Between a robot's shoulder and elbow, this link joins two parallel axes 845 mm apart. Measured along the axes from the arm's middle plane, the shoulder's output face is at 212 mm, with a 160 mm spigot and twelve M8 threads on a 145 mm circle, and the elbow's is at 203 mm, with a 132 mm spigot and twelve M6 on 120 mm; the neighbours' round rims, 222 and 194 mm across, end at 150 and 145 mm and need a narrow running gap. A lip seal on each neighbour, 210 and 192 mm across, runs on this link's rim; inside it the joint's reducer flange, 195 and 175 mm across, stands out to 182 and 175 mm with its screws' heads. An 8 mm lead and a 6 mm hose pass inside from joint to joint, the screws are driven from the outer side, and the link bears 734 N·m at full stretch in a dusty hall. Forty a year.

A closed, hollow limb is light and stiff and hides the leads. At 40 a year, sand casting round one core gives that shape without costly tooling. A356 is heat-treated to T6, and then both hubs are milled.

The limb's wall is 4 mm. Where it is narrowest, 132 × 142 mm, its section modulus is 53 cm³, so even the full 734 N·m gives only 14 MPa. The wall is thus set by casting and stiffness, not by strength.

In each hub a floor, 12 mm thick at the shoulder and 10 mm at the elbow, is clamped on the joint's output face. Behind it the hub is open to 164 and 134 mm, wide enough for the screws' heads and a straight key; a cap closes each opening. To keep the dust out, the wall runs on 8 mm thick under each cap's seat and 5 mm thick round it. Without it, the elbow's seat, cut into the limb at 242 mm to a radius of 79 mm, would come within some 2.4 mm of the limb's hollow, which reaches about 238 mm there, and a core that shifts in the mould could open a slit into the arm at the cap's edge. At the elbow this wall starts at 234 mm, clear of the lead and the hose. Their way is lowest where the hollow meets the hub's bore: it reaches about 226 mm there, some 13 mm above the floor at 213 mm, and the two pass side by side. The rims start 2 mm from their neighbours. Radii of 20 mm blend limb and hubs. The limb bows outward to 392 mm, with a small flat on its crest where the gate is dressed off.

The part in build123d (millimetres):

```python
"""Upper arm."""

import math
from types import SimpleNamespace
from build123d import *

PITCH = {3: 0.5, 4: 0.7, 5: 0.8, 6: 1, 8: 1.25, 10: 1.5}
CLEAR = {3: 3.4, 4: 4.5, 5: 5.5, 6: 6.6, 8: 9, 10: 11}
LEAD_IN = 0.5
UPPER_ARM = 845
ARM_OFFSET = 10
BIG_REAR = dict(rear="Large", stator=115, winding=6.5, gap_d=87, rotor_bore=72, slots=24, housing_wall=6, pilot_wall=3, seat_t=10, rotor_screw=20, end_m=4,
                shaft=40, shaft_bore=35, flats=38, bearing=52, tube=32, tube_wall=3, steady=(30, 42, 7), brake_t=18, brake_m=4, brake_screw=25, pin=(6, 12),
                board=127, board_hole=36, collar=8, post_pcd=119, post_count=6, notch_angle=60, notch=16, lead_hole=24, lead_hole_r=43, lead_d=6, bus_d=8, lane=7,
                sockets=dict(motor=(28, 0), brake=(38, 88), gauge=(31, 240), through=(50, 180), near=(50, 240), wrist=(50, 288)))
WRIST_REAR = dict(rear="Small", motor="Small", brake_name="Small", stator=85, stack=13, winding=5.5, gap_d=63, rotor_bore=51, slots=18, housing_wall=3, seat_t=8, rotor_screw=12,
                  bore=29, input_d=35, end_d=42, end_pcd=35.5, end_m=3, shaft=25, shaft_bore=21, flats=24, bearing=37, tube=22, tube_wall=3, steady=(20, 27, 4),
                  brake=64, brake_t=13, brake_pcd=56, brake_m=3, brake_screw=20, pin=(3, 8), window=8, floor_t=8, mouth_t=15,
                  board=88, board_hole=21, collar=0, post_pcd=74, post_count=3, notch_angle=310, notch=11, lead_hole=15, lead_hole_r=32.5, lead_d=4, bus_d=5.5, lane=3.7,
                  sockets=dict(motor=(36, 0), brake=(28, 286), gauge=(20, 240), through=(37, 196), near=(37, 247), tool=(33, 118)))
LARGE = SimpleNamespace(  # base and shoulder: strain wave 45, motor 115 x 50
    name="Large", motor="Large", brake_name="Large", ratio=160, od=195, flange_t=16, pcd=180, count=18, m=6, body=160, depth=44, out_z=32, end_z=-52, bore=52, input_d=62,
    out_d=134, out_pcd=96, out_m=8, end_d=70, end_pcd=61, stack=50, brake=92, brake_pcd=82, short_screw=25, long_screw=40,
    sensor_d=160, sensor_t=20, grip=10, spoke_r=61, spoke=5, window=10, corner=2, sensor_screw=20, link_pcd=145, link_count=12, link_start=15, link_m=8, link_screw=25,
    floor_t=12, floor_hole=122, spot_d=14, mouth_t=22, **BIG_REAR)
MEDIUM = SimpleNamespace(  # elbow: strain wave 40, motor 115 x 25
    name="Medium", motor="Medium", brake_name="Medium", ratio=160, od=175, flange_t=14, pcd=158, count=12, m=6, body=140, depth=40, out_z=30, end_z=-48, bore=46, input_d=55,
    out_d=118, out_pcd=78, out_m=6, end_d=64, end_pcd=55, stack=25, brake=86, brake_pcd=76, short_screw=20, long_screw=35,
    sensor_d=132, sensor_t=18, grip=8, spoke_r=50, spoke=4, window=9, corner=1.5, sensor_screw=16, link_pcd=120, link_count=12, link_start=15, link_m=6, link_screw=20,
    floor_t=10, floor_hole=100, spot_d=11, mouth_t=20, **BIG_REAR)
ROLL = SimpleNamespace(  # the forearm's roll: the wrist's motor on strain wave 32, whose output bearing takes the tilt of forearm and load
    name="Roll", ratio=100, od=142, flange_t=10, pcd=130, count=12, m=5, body=112, pilot_wall=3, depth=36.5, out_z=22, end_z=-42.5,
    out_d=96, out_pcd=56, out_m=5, short_screw=16, long_screw=30,
    sensor_d=106, sensor_t=18, grip=9, spoke_r=37.5, spoke=4, corner=1.75, sensor_screw=16, link_pcd=94, link_count=6, link_start=0, link_m=6, link_screw=20,
    floor_hole=72, spot_d=13, **WRIST_REAR)
SMALL = SimpleNamespace(  # bend and flange: strain wave 25, motor 85 x 13
    name="Small", ratio=100, od=115, flange_t=9, pcd=102, count=12, m=4, body=90, pilot_wall=2, depth=27.5, out_z=21, end_z=-33.5,
    out_d=76, out_pcd=50, out_m=4, short_screw=16, long_screw=25,
    sensor_d=94, sensor_t=14, grip=7, spoke_r=33.5, spoke=2.5, corner=1.5, sensor_screw=12, link_pcd=85, link_count=8, link_start=22.5, link_m=5, link_screw=16,
    floor_hole=62, spot_d=13, **WRIST_REAR)
BEARING_W = 7
SPRING_ROOM = 2  # behind the rotor's bearing, whose outer ring floats
ENCODER_ROOM = 12  # from the brake's back to the drive board
ENCODER_T = 8
PILOT_DEPTH = 3
SPOT_DEPTH = 2
WELL = 4
ROOT_R = 1.2
SEAM = 2
LANES = {"through": (66, 1), "air": (246, 1), "gauge": (336, 1.45)}  # angle, and share of the lane's radius
for size in (LARGE, MEDIUM, ROLL, SMALL):
    size.pilot = size.body + 2 * size.pilot_wall  # its bore leaves half a screw's diameter beside the link's threads
    size.recess = size.input_d + 8
    size.stack_z = size.end_z - 4 - size.stack
    size.wall_z = size.stack_z - size.winding - 1.5
    size.bearing_z = size.wall_z - BEARING_W
    size.back_z = size.bearing_z - SPRING_ROOM
    size.brake_z = size.back_z - size.brake_t
    size.board_z = size.brake_z - ENCODER_ROOM
    size.steady_z = size.stack_z + 2
    size.top_z = size.out_z + size.sensor_t
    size.hub_z = size.top_z - WELL
    size.boss_d, size.well_d = (2 * size.spoke_r + side * (size.window + 1) for side in (-1, 1))
    size.gauge_d = math.floor(size.well_d - 2 * ROOT_R)
    size.tube_top, size.tube_end = size.out_z + size.grip - 1.5, size.brake_z - 1 - ENCODER_T
    size.tube_bore = size.tube - 2 * size.tube_wall
    size.tube_seat, size.rotor_ring_bore, size.output_ring_bore = size.tube - 1, size.flats - 0.5, size.steady[0] - 1.5
    size.lead_r = (size.stator + size.gap_d) / 4
    size.seam_z = SEAM - size.seat_t
    size.lanes = {name: (share * size.lane * math.cos(math.radians(angle)), share * size.lane * math.sin(math.radians(angle))) for name, (angle, share) in LANES.items()}
    size.plugs = {name: (r * math.cos(math.radians(angle)), r * math.sin(math.radians(angle))) for name, (r, angle) in size.sockets.items()}
WALL, LIMB_WALL = 5, 4
SHOULDER = SimpleNamespace(ball=136, cut=18, down_r=106, down=147, side_r=111, side=150, flare=9, floor_r=150, dome=50, rim=14, down_size=LARGE, side_size=LARGE, carried=True, swing=0)
ELBOW = SimpleNamespace(ball=112, cut=31, down_r=80, down=121, side_r=97, side=135, flare=7, floor_r=99, dome=47, rim=14, down_size=ROLL, side_size=MEDIUM, carried=True, swing=0)
WRIST = SimpleNamespace(ball=90, cut=50, down_r=64, down=67, side_r=68, side=140, flare=7, floor_r=83, dome=33, rim=18, down_size=SMALL, side_size=SMALL, carried=False, swing=-55)
for knuckle in (SHOULDER, ELBOW, WRIST):
    knuckle.rim_r = round(math.sqrt(knuckle.ball ** 2 - knuckle.cut ** 2))
    knuckle.screw_r = knuckle.rim_r - 12
    knuckle.slant = Rot(0, 0, knuckle.swing) * Rot(45, 0, 0)
    knuckle.face = Plane(knuckle.slant * Pos(0, 0, knuckle.cut))
CAP_SEAT = 4  # plastic under a cap screw's head
CAP_SCREW = 10
CAP_RIM_T = 8  # of the unbroken rim on which a cap's gasket lies
UPPER_ROWS = [(20, 160, 236, 186), (85, 162, 251, 198), (150, 180, 316, 190), (215, 202, 342, 165), (280, 221, 357, 148), (345, 237, 371, 139), (410, 248, 383, 135),
              (475, 253, 392, 133), (540, 250, 392, 132), (605, 237, 380, 133), (670, 212, 349, 138), (735, 176, 283, 152), (800, 152, 218, 158)]  # z, y from, y to, width
GATE_FLAT = 392.5  # y of a small flat on the crest of the bow, where the gate is dressed off
LOW_HUB = [(111, SHOULDER.side + SEAM), (110, 186), (104, 222), (93, 252)]  # radius, y
TOP_HUB = [(97, ARM_OFFSET + ELBOW.side + SEAM), (96, 178), (87, 210), (77, 242)]
LOW_HUB_BORE, TOP_HUB_BORE = 82, 67
HUB_BLEND_R, HUB_RUN_ON = 20, (13, 30)  # the limb blends into each hub, whose outline runs on so far in and out until the cap's seat is cut
HUB_SEAT_PLAY = 2
DOWN = (Align.CENTER, Align.CENTER, Align.MAX)


def ring_of(pcd, count, start=0):
    """Points on a bolt circle."""
    return [(pcd / 2 * math.cos(a), pcd / 2 * math.sin(a)) for a in (math.radians(start + k * 360 / count) for k in range(count))]


def outline(points, plane=Plane.XY, radius=0):
    """A polygon on a plane, its corners rounded."""
    with BuildSketch(plane) as sketch:
        with BuildLine():
            Polyline(*dict.fromkeys(points), close=True)
        make_face()
        if radius:
            fillet(sketch.vertices(), radius)
    return sketch.sketch


def flowing(before, curve, after):
    """A half section on XZ: straight lines through before, a smooth line through curve, and straight lines through after."""
    with BuildSketch(Plane.XZ) as sketch:
        with BuildLine():
            Spline(*curve)
            Polyline(curve[-1], *after, *before, curve[0])
        make_face()
    return sketch.sketch


def spun(section):
    """The solid of a half section, or of its corners (radius, z), about z."""
    with BuildPart() as part:
        revolve(outline(section, Plane.XZ) if isinstance(section, list) else section, Axis.Z)
    return part.part


def drill(plane, points, d, depth):
    """Holes from a plane into the piece that is being built."""
    with Locations(*[plane.location * Pos(*point) for point in points]):
        Cylinder(d / 2, depth, align=DOWN, mode=Mode.SUBTRACT)


def tap_depth(m, engaged):
    return math.ceil(engaged + 4 * PITCH[m])


def ring(outer, inner, z0, z1):
    return [(inner / 2, z0), (outer / 2, z0), (outer / 2, z1), (inner / 2, z1)]


def oval(z, y0, y1, width):
    """A limb's section at height z."""
    turns = [k * math.pi / 6 for k in range(12)]
    points = [Vector(width / 2 * math.sin(t), (y0 + y1) / 2 + (y1 - y0) / 2 * math.cos(t), z) for t in turns]
    return Wire(Edge.make_spline(points, periodic=True, parameters=list(range(13))))


def limb(rows, wall=0):
    """A smooth body through rows; with wall, the room inside it."""
    sections = []
    for k, (z, y0, y1, width) in enumerate(rows):
        a, b = rows[max(k - 1, 0)], rows[min(k + 1, len(rows) - 1)]
        low, high = (wall * math.hypot(1, (b[i] - a[i]) / (b[0] - a[0])) for i in (1, 2))
        sections.append(oval(z, y0 + low, y1 - high, width - 2 * wall))
    return Solid.make_loft(sections)


ALONG_Y = Rot(-90, 0, 0)  # turns z on to +y


def link_screws(s):
    return ring_of(s.link_pcd, s.link_count, s.link_start)


def skirt_room(s, radius, stock=0):
    """The hollow over a reducer, with the pilot and the floor that sit on its torque sensor."""
    r, mouth = s.sensor_d / 2 - stock, s.top_z - PILOT_DEPTH
    lead = [(r + LEAD_IN, mouth), (r, mouth + LEAD_IN)] if not stock else [(r, mouth)]
    return spun([(0, s.seam_z - 9), (radius, s.seam_z - 9), (radius, s.flange_t + s.m + 3), (s.sensor_d / 2 + 4, mouth), *lead, (r, s.top_z - stock),
                 (s.floor_hole / 2, s.top_z - stock), (s.floor_hole / 2, s.top_z + s.floor_t + 1), (0, s.top_z + s.floor_t + 1)])


def drill_floor(s, place):
    back = Plane(place * Pos(0, 0, s.top_z + s.floor_t))
    drill(back, link_screws(s), CLEAR[s.link_m], s.floor_t)
    drill(back, link_screws(s), s.spot_d, SPOT_DEPTH)


def side_place(k):
    return Pos(0, k.side + k.side_size.seat_t, 0) * ALONG_Y


def cap_screws(radius):
    return ring_of(2 * radius, 4, 45)


HUBS = [SimpleNamespace(z=0, size=LARGE, shape=LOW_HUB, bore=LOW_HUB_BORE, module=side_place(SHOULDER)),
        SimpleNamespace(z=UPPER_ARM, size=MEDIUM, shape=TOP_HUB, bore=TOP_HUB_BORE, module=Pos(0, ARM_OFFSET, UPPER_ARM) * side_place(ELBOW))]
for hub in HUBS:
    hub.place = Pos(0, 0, hub.z) * ALONG_Y
    hub.cap_r, hub.end = hub.shape[-1]
    hub.screw_r = hub.bore + 3.5
    hub.floor = hub.module.position.Y + hub.size.top_z + hub.size.floor_t


def hub_body(shape, stock=0):
    (r0, y0), (r1, y1) = shape[0], shape[-1]
    return spun(flowing([(0, y0 - stock), *([(r0, y0 - stock)] if stock else [])], shape, [*([(r1, y1 + stock)] if stock else []), (0, y1 + stock)]))


def upper_arm_skin(stock=0):
    with BuildPart() as skin:
        add(limb(UPPER_ROWS))
        for hub in HUBS:
            add(hub.place * hub_body([*hub.shape, (hub.cap_r - HUB_RUN_ON[0], hub.end + HUB_RUN_ON[1])], stock))
        bow = faces().sort_by(SortBy.AREA)[-1]
        fillet(bow.edges().sort_by(SortBy.LENGTH)[:-1], HUB_BLEND_R)
    return skin.part


def upper_arm_room(stock=0):
    with BuildPart() as room:
        add(limb(UPPER_ROWS, LIMB_WALL))
        for hub in HUBS:
            # the wall runs on under and round the cap's seat, which is sunk into the limb
            add(hub.place * spun(ring(2 * (hub.cap_r + HUB_SEAT_PLAY + WALL), 0, hub.end - CAP_RIM_T, hub.end + 30)), mode=Mode.SUBTRACT)
            skirt = hub.size.od / 2 + 2.5
            wall = [(0, 0), (skirt + 7, 0), (skirt + 7, hub.shape[1][1] + 4), (hub.size.sensor_d / 2 + 8, hub.floor), (0, hub.floor)]
            add(hub.place * spun(wall), mode=Mode.SUBTRACT)
            add(hub.module * skirt_room(hub.size, skirt, stock))
            add(hub.place * spun(ring(2 * hub.bore, 0, hub.floor, hub.end + 9)))
    return room.part


with BuildPart() as arm:
    add(upper_arm_skin())
    add(upper_arm_room(), mode=Mode.SUBTRACT)
    split(bisect_by=Plane((0, GATE_FLAT, 0), z_dir=(0, 1, 0)), keep=Keep.BOTTOM)
    for hub in HUBS:
        drill_floor(hub.size, hub.module)
        drill(Plane(hub.place * Pos(0, 0, hub.end + HUB_RUN_ON[1])), [(0, 0)], 2 * (hub.cap_r + HUB_SEAT_PLAY), HUB_RUN_ON[1])  # the cap's seat
        drill(Plane(hub.place * Pos(0, 0, hub.end)), cap_screws(hub.screw_r), 3, tap_depth(3, CAP_SCREW - CAP_SEAT))

result = arm.part
```
